A suction line has to change from a fixed tube to one that bends with a moving tool. The joint sits on the flat roof of a robot's head and must hold both tube fittings firmly.

- Origin: on the roof, midway between its two fixing holes, which lie at y ±11 mm. M3 x 10 screws come up through them; the roof is 3 mm thick.
- One fitting is an elbow that stands upright. The other is straight and leaves to the right (+x), level with the roof; its body is 9.6 mm in diameter. Both have M5 threads 4 mm long.
- The roof's front edge is at y = -16 mm.
- Vacuum is 0.8 bar; the tubes pull only lightly.
- Indoor use, 1,200 pieces a year.

Two short bores that meet inside a solid block give an airtight path without further joints. The block is milled from 6061-T6, which holds small M5 threads well.

The straight fitting sets the height. Its body has a radius of 4.8 mm and must clear the roof, so its port is 5 mm up, in the middle of a block 10 mm high.

The footprint is 24 x 30 mm. Its front edge stays 1 mm inside the roof's, and there is room for the M3 threads beyond the ports. The screws enter them by 7 mm.

Both ports are threaded 5 mm deep for fittings that need 4 mm. The upper one is drilled 7.4 mm deep, which leaves a closed floor of 2.6 mm. A 2.5 mm bore from the side port runs 12 mm to the middle and meets it.

CAD program (CadQuery, mm):

```python
"""Manifold."""

import cadquery as cq

PITCH = {3: 0.5, 4: 0.7, 5: 0.8, 6: 1, 8: 1.25}
MANIFOLD_SCREW_Y = (-11, 11)
MANIFOLD_H = 10


def tapped(workplane, thread, depth):
    """Blind threads, drilled three pitches deeper."""
    pitch = PITCH[thread]
    return workplane.cboreHole(round(thread - pitch, 1), thread, depth, depth + 3 * pitch)


manifold = (
    cq.Workplane("XY")
    .box(24, 30, MANIFOLD_H, centered=(True, True, False))
    .edges("|Z")
    .fillet(2)
    .faces(">Z")
    .workplane(origin=(0, 0, 0))
    .pushPoints([(0, y) for y in MANIFOLD_SCREW_Y])
    .hole(3)
)
manifold = tapped(manifold.faces(">Z").workplane(origin=(0, 0, 0)), 5, 5)
manifold = (
    manifold.faces(">X")
    .workplane(origin=(0, 0, MANIFOLD_H / 2))
    .cboreHole(4.2, 5, 5, 8)
    .faces(">X")
    .workplane(origin=(0, 0, MANIFOLD_H / 2))
    .hole(2.5, 12)
)

result = manifold
```
